Design the carrier inside a 91 g caged quadcopter. Datum: centre, z = 0 at the cage joint, front -y; mm.

- Motors: 8.5 x 20 cans, 55 out on ±x and ±y, z -12.3 to 7.7, leads below.
- ABS cage: eight 3.2 bosses up to z = 1.7, 84.6 out, 7.3 to each side (rear 5.5); ears press at z = 3.2; 1.4 screws.
- Top shell: meets at z = 3.2; screws 62.8 out; key at the left wall (-x), y = -9; hollow over the arms, where the motor leads run at z = 3.9.
- Board: 33 square, underside z = 1.2; screws at (-13,-13), (13,13), (5,-13), (13.4,-13); hole at (-13,13); socket below at (9.2,-13); switch slider at (-5.7,-6.8); 5 square foam at (5.5,-4).
- Battery pack: centre y = 21.6, top z = -9.2; hooks at x = ±27.2, z = 3.3, 6.8 wide, pulling 10 N together; pilots on its lid at x = ±21.4, 1 x 12, 3 high.

Thrust 0.37 N per motor. 100,000 yearly.

One moulding holds everything in line and saves joints. I use PP: it is light, and it gives in a crash. The walls of tub and arms are 0.7.

A 36 square tub takes the board on four bosses and a pin. Hollow arms run to the motor pods, with the leads along their open top, under the top shell. Each pod's bore is 8.6, with short crush ribs at 8.4 that grip the can, and slits that let it spread. A ledge stops the can, and a groove brings its leads up.

From each pod, the two tines of a fork reach the cage. Their eyelets are slots, 3.4 x 4.0 along the arm, because PP and ABS shrink differently over 169. They locate across the arm only.

Across the tub's rear edge, a cradle has a bar at each end for the hooks and posts that stop the pack. Keels 1.4 thick and 5.4 deep run under the tub into the arms and carry the 10 N. I estimate lasting bending near 12 N, so this needs a pull test.

The model, in CadQuery:

```python
"""Frame."""

from math import atan2, degrees, hypot, radians, tan

import cadquery as cq

WALL = 0.9
PP_WALL = 0.7
DRAFT, SHUT_LEAN = 0.6, 3  # edges along which a mould's halves shut on each other lean more
LEAD_IN = 0.3
PLAY = 0.2
PILOT_D, CLEAR_D, BOSS_D = 1.1, 1.6, 3.2
CREST_R = 90
LUG_R = 84.6
LUG_D = 5.2
LUG_SLOT = 0.6  # eyelets and ears are slots along their arm: they locate across it, and take up how differently frame and cages shrink
LUG_SIDES = {"right": 7.3, "rear": 5.5, "left": 7.3, "front": 7.3}  # the rear pair is closer, so that the frame goes in one way only
BOSS_TOP = 1.7
KEY_W, KEY_H = 2.4, 1.3  # the key that clocks the top shell
ARMS = {"right": 0, "rear": 90, "left": 180, "front": 270}  # about z, from +x
ROTOR_R = 55
MOTOR_D, MOTOR_L, MOTOR_TOP = 8.5, 20, 7.7
MOTOR_SEAT = MOTOR_TOP - MOTOR_L
GRIP = 0.1  # the crush ribs are so tight on the cans, the bores between them as loose
CRUSH_RIB_W, CRUSH_RIB_L = 1, 2.8
SEAM, BELLY = 3.2, -2.1
FLOOR = BELLY + PP_WALL
BODY_W = 36
BODY_CORNER = 5
ARM_W = 6
POD_D, POD_END_D, POD_BOTTOM, POD_LEDGE_D = 10.3, 8.5, -17.3, 7
SLIT_W, SLIT_TOP = 1, -3  # the slit widens down to the motor's ledge, so that the mould can shut in it
GROOVE_W, GROOVE_REACH = 2.3, 5.6  # for the motor's leads
CAP_SCREW_R, CAP_BOSS_H = ROTOR_R + 7.8, 4.2
FORK_ROOT, FORK_W = (ROTOR_R + 1.5, 3.9), 1.2
KEEL_T, KEEL_BOTTOM, KEEL_RUN_OUT = 1.4, -7.5, 22  # ribs under the tub carry the arms' and the cradle's bending across it
TUB_VENTS = ((-10, -3.5, 3.5, 12), (1.5, 8.5, 6.5, 12), (-10, -3.5, -15.5, -11.5))  # x from, to, y from, to
SHELL_KEY_Y = -9  # on the left wall
BOARD_Z = 1.2
A30 = dict(pitch=3, length=6.5, width=3.4, height=6, hole=1.2, mated=11.5)
BATTERY_SOCKET_AT = (9.2, -13)
SOCKET_SCREWS = 4.2
BOARD_SCREWS = ((-13, -13), (13, 13), *((BATTERY_SOCKET_AT[0] + way * SOCKET_SCREWS, BATTERY_SOCKET_AT[1]) for way in (-1, 1)))
BOARD_PIN = (-13, 13)
BARO_AT = (5.5, -4)
FOAM_W = 5
FOAM_CORNER = 1
SWITCH_AT = (-5.7, -1.8)
SWITCH_TRAVEL = 1.5
SLIDER_AT = (SWITCH_AT[0], SWITCH_AT[1] - 5)  # the middle of its travel
THUMB_L = 6
THUMB_W = 4
CELL_T = 7
CELL_Y = 21.6
CELL_SWELL = 1.4
HOLDER_BOTTOM = -19
CELL_Z = HOLDER_BOTTOM + PP_WALL
HOLDER_TOP = CELL_Z + CELL_T + CELL_SWELL
LID_TOP = HOLDER_TOP + PP_WALL
LATCH_X = 27.2
RAIL_Y, RAIL_T, BAR_T = 6.5, 1, 1.2  # the cradle: a rail to each side of the cell's middle, and a bar at each end
SEAT_X = 20.9
SEAT_L = 3
SLOPE, SHUT_SLOPE = tan(radians(DRAFT)), tan(radians(SHUT_LEAN))


def gathered(*bodies):
    """All the bodies on one stack, to be joined or cut together."""
    stack = cq.Workplane()
    for body in bodies:
        stack.add(body)
    return stack


def spun(body, turn):
    return body.rotate((0, 0, 0), (0, 0, 1), turn)


def oblong(x0, x1, y0, y1, radius=0):
    sketch = cq.Sketch().push([((x0 + x1) / 2, (y0 + y1) / 2)]).rect(x1 - x0, y1 - y0).reset()
    return sketch.vertices().fillet(radius).reset() if radius else sketch


def tapered(sketch, z0, z1, draft=DRAFT):
    """The sketch, laid at z0 and drawn to z1, narrowing by the draft."""
    body = cq.Workplane().placeSketch(sketch).extrude(abs(z1 - z0), taper=draft)
    if z1 < z0:
        body = body.mirror("XY")
    return body.translate((0, 0, z0))


def wedge(x0, x1, y0, y1, tip, root):
    """A block with this plan at its tip, which grows toward its root by the lean of a shut-off."""
    grown = abs(root - tip) * SHUT_SLOPE
    return tapered(oblong(x0 - grown, x1 + grown, y0 - grown, y1 + grown), root, tip, SHUT_LEAN)


def turned(profile, at=(0, 0)):
    """The profile (r, z), closed on its upright axis and revolved."""
    points = [(0, profile[0][1]), *profile, (0, profile[-1][1])]
    return cq.Workplane("XZ").polyline(points).close().revolve(360, (0, 0, 0), (0, 1, 0)).translate((*at, 0))


def slotted(profile, at=(0, 0)):
    """The profile (r, z), led round a slot along x."""
    across = [*profile, *((-r, z) for r, z in reversed(profile))]
    middle = cq.Workplane("YZ").polyline(across).close().extrude(LUG_SLOT / 2, both=True)
    end = (
        cq.Workplane("YZ", origin=(-LUG_SLOT / 2, 0, 0))
        .polyline([(0, profile[0][1]), *profile, (0, profile[-1][1])])
        .close()
        .revolve(180, (0, 0, 0), (0, 1, 0))
    )
    return middle.union(end).union(spun(end, 180)).translate((*at, 0))


def pilot(at, mouth, end):
    """A tapping screw's hole, with its lead-in and draft."""
    r, taper = PILOT_D / 2, (mouth - end) / 2 * SLOPE
    return turned(((r + LEAD_IN, mouth), (r + taper, mouth - LEAD_IN), (r - taper, end)), at)


def on_arms(body):
    return gathered(*(spun(body, turn) for turn in ARMS.values()))


def at_both_ends(body):
    return gathered(body, spun(body, 180))


def on_lugs(body):
    return gathered(*(
        spun(body.translate((LUG_R, way * LUG_SIDES[name], 0)), turn)
        for name, turn in ARMS.items() for way in (-1, 1)
    ))


def body_plan(inset=0):
    half = BODY_W / 2 - inset
    return oblong(-half, half, -half, half, BODY_CORNER - inset)


def arm_plan(inset=0):
    return oblong(BODY_W / 2 - 2, ROTOR_R, inset - ARM_W / 2, ARM_W / 2 - inset)


def floor_window(at, length, width):
    return tapered(oblong(-length / 2, length / 2, -width / 2, width / 2, LEAD_IN), 0, BELLY).translate((*at, 0))


def shell_key(play=0):
    """A tongue in the left wall, with a lead-in; with play, the notch for it."""
    half, tip = KEY_W / 2 + play, SEAM - KEY_H - play
    return (
        cq.Workplane("YZ", origin=(-BODY_W / 2 - play, SHELL_KEY_Y, 0))
        .polyline([(-half, SEAM), (half, SEAM), (half, tip + LEAD_IN), (half - LEAD_IN, tip), (LEAD_IN - half, tip), (-half, tip + LEAD_IN)])
        .close()
        .extrude(PP_WALL + 2 * play)
    )


def rail(y, x0, x1, bottom=BELLY):
    return tapered(oblong(x0, x1, y - RAIL_T / 2, y + RAIL_T / 2), SEAM, bottom)


def rear_rail():
    """It runs through the rear arm, under the motor's leads."""
    return rail(CELL_Y + RAIL_Y, -SEAT_X, SEAT_X)


def cradle():
    """At each end a loop for the battery pack's latch, and a post that bears on its lid and takes its pilot."""
    bar, back, half = LATCH_X + PLAY / 2, SEAT_X - RAIL_T, RAIL_Y + RAIL_T / 2
    end = tapered(oblong(back, SEAT_X, -half, half), SEAM, LID_TOP)
    for y in (-RAIL_Y, RAIL_Y):
        end = end.union(rail(y, back, bar + BAR_T)).union(rail(y, back, SEAT_X + SEAT_L, LID_TOP))
    end = end.union(tapered(oblong(bar, bar + BAR_T, -half, half), SEAM, BELLY))
    lead_in = (
        cq.Workplane("XZ")
        .polyline([(bar, BELLY + 2 * LEAD_IN), (bar, BELLY), (bar + 2 * LEAD_IN, BELLY)])
        .close()
        .extrude(RAIL_Y - RAIL_T / 2, both=True)
    )
    ends = at_both_ends(end.cut(lead_in)).translate((0, CELL_Y, 0))
    return gathered(rail(CELL_Y - RAIL_Y, -SEAT_X, SEAT_X, KEEL_BOTTOM), rear_rail(), ends)


def keel():
    """From the middle of the tub along an arm."""
    wall = BODY_W / 2
    return (
        cq.Workplane("XZ")
        .polyline([(0, FLOOR), (0, KEEL_BOTTOM), (wall + 2, KEEL_BOTTOM), (wall + KEEL_RUN_OUT, BELLY), (wall + KEEL_RUN_OUT, FLOOR)])
        .close()
        .extrude(KEEL_T, both=True)
        .intersect(tapered(oblong(-1, ROTOR_R, -KEEL_T / 2, KEEL_T / 2), FLOOR, KEEL_BOTTOM))
    )


def crush_ribs():
    """Four short ribs, with lead-ins, that grip the lower end of a motor's can."""
    crest, back, tip = (MOTOR_D - GRIP) / 2, POD_D / 2, MOTOR_SEAT + CRUSH_RIB_L
    rib = (
        cq.Workplane("XZ")
        .polyline([(crest, MOTOR_SEAT), (back, MOTOR_SEAT), (back, tip), (crest + PLAY, tip), (crest, tip - 2 * LEAD_IN)])
        .close()
        .extrude(CRUSH_RIB_W, both=True)
        .intersect(tapered(oblong(crest, POD_D, -CRUSH_RIB_W / 2, CRUSH_RIB_W / 2), MOTOR_SEAT, tip))
    )
    return spun(on_arms(rib), 45).translate((ROTOR_R, 0, 0))


def frame_rooms():
    """All that is open toward the top shell: tub, wire channels, motor bores, screw holes."""
    tub = tapered(body_plan(PP_WALL), SEAM, FLOOR)
    for at in BOARD_SCREWS:
        tub = tub.cut(turned(((BOSS_D / 2 + 0.05, FLOOR), (BOSS_D / 2, BOARD_Z)), at))
    tub = tub.cut(turned(((1.2, FLOOR), (1.1, BOARD_Z)), BOARD_PIN))
    core = FOAM_W - 2 * FOAM_CORNER
    foam_outside, foam_inside = (
        cq.Workplane(origin=(*BARO_AT, FLOOR)).rect(core, core).offset2D(FOAM_CORNER + grown).extrude(WALL)
        for grown in (PP_WALL - PLAY, -PLAY)
    )
    tub = tub.cut(foam_outside.cut(foam_inside))
    r = (CLEAR_D - PLAY) / 2
    tub = tub.cut(turned(((r, BOARD_Z), (r, SEAM - LEAD_IN), (r - LEAD_IN, SEAM)), BOARD_PIN))

    seat = (MOTOR_D + GRIP) / 2
    mouth = seat + (SEAM - MOTOR_SEAT) * SLOPE
    arm = (
        turned(((mouth + LEAD_IN, SEAM), (mouth, SEAM - LEAD_IN), (seat, MOTOR_SEAT),
                (POD_LEDGE_D / 2, MOTOR_SEAT), (POD_LEDGE_D / 2 - (MOTOR_SEAT - POD_BOTTOM) * SHUT_SLOPE, POD_BOTTOM)), (ROTOR_R, 0))
        .cut(crush_ribs())
        .union(tapered(arm_plan(PP_WALL), SEAM, FLOOR))
        .union(tapered(oblong(ROTOR_R - GROOVE_REACH - PLAY, ROTOR_R, -GROOVE_W / 2 - PLAY, GROOVE_W / 2 + PLAY), 0, POD_BOTTOM))
    )

    eyelet = slotted(((CLEAR_D / 2, SEAM), (CLEAR_D / 2, BOSS_TOP)))
    rooms = tub.union(gathered(
        on_arms(arm),
        on_arms(pilot((CAP_SCREW_R, 0), SEAM, SEAM - CAP_BOSS_H)),
        on_lugs(eyelet),
        shell_key(PLAY),
        floor_window(BATTERY_SOCKET_AT, A30["width"] + 1, A30["length"] + 1),
        floor_window(SLIDER_AT, THUMB_L + SWITCH_TRAVEL, THUMB_W + 2 * PLAY),
        *(pilot(at, BOARD_Z, BELLY) for at in BOARD_SCREWS),
        *(tapered(oblong(*vent, 1), 0, BELLY) for vent in TUB_VENTS),
    ))
    y, half = CELL_Y + RAIL_Y, WALL / 2
    return rooms.cut(tapered(oblong(-ARM_W, ARM_W, y - half, y + half), FLOOR, SEAM))


def pod_slits():
    """To both sides of a pod, beside the motor's can."""
    slit = wedge(-SLIT_W / 2, SLIT_W / 2, (MOTOR_D + GRIP) / 2, POD_D, SLIT_TOP, MOTOR_SEAT)
    return at_both_ends(slit).translate((ROTOR_R, 0, 0))


def frame_arm(lug_side):
    """An arm along +x, with its motor pod and the fork that reaches the cage."""
    root_x, root_y = FORK_ROOT
    along, aside = LUG_R - root_x, lug_side - root_y
    prong = tapered(oblong(0, hypot(along, aside), -FORK_W / 2, FORK_W / 2), SEAM, BELLY)
    prong = spun(prong, degrees(atan2(aside, along))).translate((root_x, root_y, 0))
    run = LUG_R - LUG_D - root_x
    below = (
        cq.Workplane("XZ")
        .polyline([(root_x + 2, BELLY), (root_x + run, 0), (CREST_R, 0), (CREST_R, BELLY)])
        .close()
        .extrude(2 * lug_side, both=True)
    )
    seat = (BOSS_D + PLAY) / 2
    prong = (
        prong.cut(below)
        .union(slotted(((LUG_D / 2, SEAM), (LUG_D / 2 - 0.05, 0)), (LUG_R, lug_side)))
        .cut(slotted(((seat + LEAD_IN, 0), (seat, LEAD_IN), (seat, BOSS_TOP)), (LUG_R, lug_side)))
    )
    fork = gathered(prong, prong.mirror("XZ"))

    half = GROOVE_W / 2 + PP_WALL + PLAY
    arm = (
        tapered(arm_plan(), SEAM, BELLY)
        .union(turned(((POD_D / 2, SEAM), (POD_D / 2 - (SEAM - MOTOR_SEAT) * SLOPE, MOTOR_SEAT), (POD_END_D / 2, POD_BOTTOM)), (ROTOR_R, 0)))
        .union(tapered(oblong(ROTOR_R - GROOVE_REACH - PP_WALL - PLAY, ROTOR_R - 2, -half, half), 0, POD_BOTTOM))
        .union(turned(((BOSS_D / 2, SEAM), (BOSS_D / 2 - 0.05, SEAM - CAP_BOSS_H)), (CAP_SCREW_R, 0)))
        .union(tapered(oblong(ROTOR_R, CAP_SCREW_R, -WALL / 2, WALL / 2), SEAM, SEAM - CAP_BOSS_H + PLAY))
        .union(fork)
    )
    half = SLIT_W / 2 + (SLIT_TOP - MOTOR_SEAT) * SHUT_SLOPE + (MOTOR_SEAT - POD_BOTTOM) * SLOPE
    return arm.cut(pod_slits()).cut(tapered(oblong(ROTOR_R - half, ROTOR_R + half, -POD_D, POD_D), POD_BOTTOM, MOTOR_SEAT))


frame = (
    tapered(body_plan(), SEAM, BELLY)
    .union(gathered(*(spun(frame_arm(LUG_SIDES[name]), turn) for name, turn in ARMS.items())))
    .union(on_arms(keel()))
    .union(cradle())
    .cut(frame_rooms())
)

result = frame
```
